- Six of these hang a battery's floor plate under the deck of a multirotor.
- The deck's underside and the floor's top face are 125 mm apart, and the rod sets that distance.
- An M5 screw enters each end on the rod's axis, reaching up to 11 mm into it.
- The battery's sides pass 11 mm from the nearest rods' axes.
- The battery weighs 10 kg. Full thrust without cargo gives 4.7 g, so six rods share about 460 N downward; allow 1 g sideways too.
- Outdoors, in rain.
- 1,440 a year.

The load is small: 460 / 6 = 77 N a rod. The M5 thread decides the diameter. An 8 mm bar leaves 1.5 mm of wall round it, and stays 7 mm clear of the battery.

Sideways, 98 N shared by six rods held at both ends bends each by 16 N x 62 mm = 1 N m, about 24 MPa at the tapped ends. 6061-T6 is ample.

The rod is faced to 125 mm on the lathe, since that length levels the floor. Both ends are tapped 15 mm deep, beyond the longest screw, with the core drilled deeper for the tap. The two ends are alike, so it can't be fitted upside down. A 0.3 mm chamfer takes off the sharp edges, and the rod is left bare, since 6061 stands up to rain.

The part in OpenSCAD (millimetres):

```openscad
// Pack rod.

$fn = 96;

PITCH = 0.8;  // M5
PILLAR_THREAD = 15;
ROD_D = 8;
ROD_L = 125;
CHAMFER = 0.3;
eps = 0.01;

// A hole down from the origin.
module drill(d, depth) {
    translate([0, 0, -depth])
        cylinder(d = d, h = depth + eps);
}

// A blind tapped hole, its core three pitches deeper.
module tap(d, pitch, depth) {
    drill(d, depth);
    drill(d - pitch, depth + 3 * pitch);
}

module rod(d, length, c) {
    rotate_extrude()
        polygon([
            [0, 0],
            [d / 2 - c, 0],
            [d / 2, c],
            [d / 2, length - c],
            [d / 2 - c, length],
            [0, length]
        ]);
}

difference() {
    rod(ROD_D, ROD_L, CHAMFER);
    translate([0, 0, ROD_L])
        tap(5, PITCH, PILLAR_THREAD);
    rotate([180, 0, 0])
        tap(5, PITCH, PILLAR_THREAD);
}
```
